Inside the hollow plunger of a starter solenoid, a spring has to keep the lever's link pressed against a cross pin, and this small piece passes the force from spring to link. It slides in a 14 mm bore. Measured from the pin's inner side, the bore narrows to 10.5 mm at a depth of 17 mm. The 5 mm pin stops the piece when no link is fitted. The link's flat nose, 10 x 2.5 mm, pushes it in by 3 mm, and by at least 4 mm more if the starter's pinion jams. The spring is 9.5 mm outside, of 1.1 mm wire, and pushes with up to 46 N. 100,000 are made each year.

A cup does both halves of the job: its floor takes the link's nose and the pin, and its wall guides it in the bore and keeps the spring central. I draw it from 0.8 mm DC01 steel, 13.7 mm outside, which leaves 0.3 mm of play.

The height is a balance. A tall cup tilts less, but the piece must move in at least 7 mm before its rim meets the step at 17 mm, so it can be 10 mm high at most. I choose 9 mm, which gives 8 mm of travel. The rim, 12.1 to 13.7 mm across, lands squarely on the step.

Inside, the floor radius is two thicknesses, 1.6 mm, as the draw needs. The flat left is 8.9 mm across, so the 9.5 mm spring just touches the start of the radius and is centred by it. Tumbling takes off the burr that would scrape the bore, and zinc keeps rust away.

The part in FreeCAD (millimetres):

```python
"""Slider."""

import FreeCAD as App
import Part
from FreeCAD import Vector

SLIDER_D = 13.7
SLIDER_H = 9
SLIDER_T = 0.8

outside = SLIDER_D
height = SLIDER_H
t = SLIDER_T

r = outside / 2


def rounded_cylinder(radius, z, h, fillet):
    """Cylinder standing at z with its bottom edge rounded."""
    body = Part.makeCylinder(radius, h, Vector(0, 0, z))
    bottom = [e for e in body.Edges if e.BoundBox.ZMax < z + 0.01]
    return body.makeFillet(fillet, bottom)


outer = rounded_cylinder(r, 0, height, 3 * t)
inner = rounded_cylinder(r - t, t, height - t, 2 * t)

result = outer.cut(inner)
Part.show(result)
```
